In a servo's gear train, this pinion takes torque from the first wheel and passes it to the second gear. It turns at about 4,100 rpm on a fixed, hardened 2 mm pin. Heights are from the thrust face below it.

- It carries the first wheel at its lower end: 48 teeth, 14.8 mm across, 1.1 mm thick. The two must turn as one.
- It drives a 48-tooth wheel of module 0.3, profile shift −0.4, at 9.0 mm centre distance and 4:1. That wheel's teeth lie from 1.6 to 2.9 mm.
- Another gear on the same pin, turning more slowly, starts at 3.35 mm.
- Torque at stall: up to 64 mN m, before friction.
- Greased, closed gear room.
- 20,000 a year.

The 4:1 ratio asks for 12 teeth, which a hob would undercut at standard proportions. A profile shift of +0.4 avoids that and matches the wheel's −0.4 at the 9.0 mm centres. The root is then 3.09 mm, which leaves 0.53 mm of wall around a 2.02 mm bore.

Stall puts up to 64 / 1.8 = 36 N on the teeth. That is modest, but at this speed they would wear if soft, so the pinion is turned and hobbed in 16MnCr5 and case-hardened.

At the lower end the teeth are turned down from 4.44 to 3.9 mm over 1.1 mm. The wheel presses onto this toothed stub, which carries the torque by shape, and rests against the shoulder.

The length of 3.25 mm leaves 0.05 mm at each end. A 3 mm collar keeps the rubbing at the top on a plain ring instead of tooth ends.

The part in FreeCAD (millimetres):

```python
"""First pinion. z = 0 is its lower end, 0.05 above the thrust face."""

import math

import FreeCAD as App
import Part
from FreeCAD import Vector

FIRST_PINION = (0.3, 12, 0.4)
BACKLASH = 0.01


def tip_d(gear):
    return round(gear[0] * (gear[1] + 2 + 2 * gear[2]), 2)


def root_d(gear):
    return round(gear[0] * (gear[1] - 2.5 + 2 * gear[2]), 2)


GEAR_BORE, BREAK = 2.02, 0.15  # bores are gauged after hardening, and the pin's grade is chosen to suit
BUSH_L = 1.8
PIN_SOCKET_Z = 23.3
END_FLOAT, GEAR_GAP = 0.15, 0.45  # the whole float on each axis, and the room between gears that overlap in plan
THRUST_D, THRUST_H = 3.0, 0.2  # plain collars, on which the pinions' ends run
SMALL_STUB = (3.9, 3.15, 0.02)
FIRST_FACE = 1.1
SECOND_FACE = 1.3
FIRST_Z = PIN_SOCKET_Z + BUSH_L + END_FLOAT / 3
SECOND_Z = FIRST_Z + FIRST_FACE + GEAR_GAP
THIRD_Z = SECOND_Z + SECOND_FACE + GEAR_GAP
FIRST_L = THIRD_Z - END_FLOAT / 3 - FIRST_Z


def polar(r, angle):
    return Vector(r * math.cos(angle), r * math.sin(angle), 0)


def turned(points):
    """Half section (diameter, z) of a round piece, revolved about z."""
    section = [Vector(d / 2, 0, z) for d, z in points]
    face = Part.Face(Part.makePolygon(section + section[:1]))
    return face.revolve(Vector(0, 0, 0), Vector(0, 0, 1), 360)


def tooth_outline(gear, tip, root, thin, pressure_angle=20):
    """Involute teeth between two diameters, one of them centred on +x."""
    module, count, shift = gear
    angle, pitch_r = math.radians(pressure_angle), module * count / 2
    thickness = module * (math.pi / 2 + 2 * shift * math.tan(angle)) - thin

    def involute(a):
        return math.tan(a) - a

    def half(r):
        roll = math.acos(min(pitch_r * math.cos(angle) / r, 1))
        return thickness / (2 * pitch_r) + involute(angle) - involute(roll)

    spans, step = 4, 2 * math.pi / count  # a small pinion's flank takes two arcs
    flank = [(root + (tip - root) * k / spans) / 2 for k in range(spans + 1)]
    points = []
    for k in range(count):
        points += [polar(r, k * step - half(r)) for r in flank]
        points.append(polar(tip / 2, k * step))
        points += [polar(r, k * step + half(r)) for r in reversed(flank)]
        points.append(polar(root / 2, (k + 0.5) * step))
    arcs = zip(points[::2], points[1::2], points[2::2] + points[:1])
    return Part.Face(Part.Wire([Part.Arc(*arc).toShape() for arc in arcs]))


def toothed_blank(gear, length, stub, wheel_face):
    """Outside of a pinion's teeth (diameter, z) from their lower end up, with the stub for its wheel at the bottom."""
    tip = tip_d(gear)
    foot = [(stub[0] - 2 * BREAK, 0), (stub[0], BREAK), (stub[0], wheel_face), (tip, wheel_face)]
    return [*foot, (tip, length - BREAK), (tip - 2 * BREAK, length)]


def first_pinion_blank():
    teeth = FIRST_L - THRUST_H
    return [*toothed_blank(FIRST_PINION, teeth, SMALL_STUB, FIRST_FACE), (THRUST_D, teeth), (THRUST_D, FIRST_L)]


gear = FIRST_PINION
blank = first_pinion_blank()
bore = GEAR_BORE

foot, head = blank[0][1], blank[-1][1]
# The bore's lower mouth is chamfered
part = turned([(bore, foot + BREAK), (bore + 2 * BREAK, foot), *blank, (bore, head)])
# Half a tooth's turn puts the seam in a gap, clear of the tips
part = part.rotated(Vector(0, 0, 0), Vector(0, 0, 1), 180 / gear[1])
# The teeth stand a little proud of the blank, which sets their tips
teeth = tooth_outline(gear, tip_d(gear) + 0.01, root_d(gear), BACKLASH)
part = part.common(teeth.extrude(Vector(0, 0, head - foot)))

result = part
Part.show(result)
```
